- A cabinet door is held open by a flat stay. This pin joins the stay's free end to a slotted sheet-metal track and slides along it.
- Datum: underside of the stay, with the pin's axis upright.
- Stay: 5 mm thick, hole 8.2 mm. The pin is fixed in it for good.
- Track: 2 mm sheet, its upper face 9 mm below the datum, slot 8.6 mm wide.
- The pin must hold the stay at that height, slide freely, and not lift out. It is fitted from above and secured from below.
- Load: 100 N of wind at the door's edge, 726 mm from the hinge; the stay pulls 102 mm from the hinge. That puts 710 N sideways on the pin at the track.
- Outdoors, without grease; 600 a year.

Three steps do the three jobs. A spigot of 7.9 mm, 5 mm long, fills the stay's thickness and is welded there. A 14 mm shoulder, 9 mm high, sets the stay's height and bridges the slot by 2.7 mm on each side. Below it, a 7.9 mm end runs in the slot with 0.7 mm of play.

A groove 6 mm in diameter takes a standard E-clip under the track. It starts 2.6 mm below the shoulder, which leaves 0.6 mm over the sheet for paint and free sliding. The wind load acts above the groove, so this thin section carries none of it.

The spigot is the critical place. 710 N at 10 mm gives 7.1 N m, or about 147 MPa on 7.9 mm.

Stainless 304 needs no coating that the slot would scrape off. The pin is turned from bar, and the spigot is finished after parting.

The part in CadQuery (millimetres):

```python
"""Stay slider, drawn upside down: z = 0 is the underside of the stay, and +z points down to the track."""

import cadquery as cq

E_CLIP = {6: (12, 0.7), 9: (18.5, 1.1), 12: (23, 1.3)}  # by groove: outside, thickness
SHEET_T = 2
DOOR_Z0 = 190
DOOR_LAP = 20
TRACK_Z0 = DOOR_Z0 + DOOR_LAP
PIN_D = 8
HEAVY_LINK_T = 5
SLIDER_PLAY = 0.6
SHOULDER_D = 14
STAY_Z = TRACK_Z0 + 9


def clip_groove(d, groove, z):
    """The stretch of a pin's outline that takes an E-clip whose near face lies at z."""
    end = z + E_CLIP[groove][1] + 0.05
    return [(d / 2, z), (groove / 2, z), (groove / 2, end), (d / 2, end)]


def clipped_end(z, grip):
    """A running pin's outline from its shoulder at z, through grip, to the tip behind its E-clip."""
    d, tip = PIN_D - 0.1, z + grip + 3
    return [(d / 2, z), *clip_groove(d, 6, z + grip), (d / 2, tip - 0.5), (d / 2 - 0.5, tip), (0, tip)]


shoulder = STAY_Z - TRACK_Z0
grip = SHEET_T + SLIDER_PLAY
spigot = HEAVY_LINK_T

r = PIN_D / 2 - 0.05
pin = (
    cq.Workplane("XZ")
    .polyline([(0, -spigot), (r, -spigot), (r, 0), (SHOULDER_D / 2, 0), (SHOULDER_D / 2, shoulder), *clipped_end(shoulder, grip)])
    .close()
    .revolve(360, (0, 0, 0), (0, 1, 0))
)

result = pin
```
